Please design the front corner upright of an ROV's cage. There are two per vehicle, 16 a year.

Heights are from the top of the 50 mm square keel tube on which it stands. These 50 mm square rails butt against it: the low bow rail at 125 mm, a side rail at 175 mm, a second bow rail at 420 mm, and top rails both ways at 1,005 mm, all to their centres. Two 30 mm members also meet it, a side brace at 388 mm and a bow bar at 835 mm. A foam float lies on the cage 1,030 mm up, so nothing may stand higher.

The manipulator hangs from the low bow rail. At its worst it pulls this post forward with 6.5 kN at that rail; the keel tube and the side rail hold the post against it. The vehicle dives to 3,000 m in sea water.

The arm's pull acts between two supports, 125 mm above the foot and 50 mm below the side rail. The bending is 6.5 kN × 125 × 50 / 175 = 0.23 kN m.

A 50 × 50 × 5 mm tube has a section modulus of 12,300 mm³, so it sees 19 MPa. That is well under the roughly 110 MPa that 6061-T6 keeps beside a weld, and this post has welds all along it. The 50 mm width also gives each 50 mm rail a flat face as wide as itself.

It is sawn square to 1,030 mm, flush with the top rails, so that the float lies flat. Sawn stock needs no tooling for sixteen pieces a year.

The keel tube closes the foot. I drill 7 mm through both walls, 12 mm from each end, so that the post floods on the way down and drains on deck. It is painted with the finished frame.

The model, in FreeCAD:

```python
"""Bow post. It lies along x, centred on the origin: the foot is at x = -515, the top at x = 515, and +z faces forward."""

import FreeCAD as App
import Part
from FreeCAD import Vector

Z = Vector(0, 0, 1)
SIDES = (-1, 1)
TUBE = 50
FLOOD_HOLE, FLOOD_AT = 7, 12
WALL = 5
CAGE_TOP = 1080

length = CAGE_TOP - TUBE
size = TUBE

half, bore = length / 2, size - 2 * WALL
part = Part.makeBox(length, size, size, Vector(-half, -size / 2, -size / 2))
part = part.cut(Part.makeBox(2 * length, bore, bore, Vector(-length, -bore / 2, -bore / 2)))
for s in SIDES:
    part = part.cut(Part.makeCylinder(FLOOD_HOLE / 2, size, Vector(s * (half - FLOOD_AT), 0, -size / 2), Z))

result = part
Part.show(result)
```
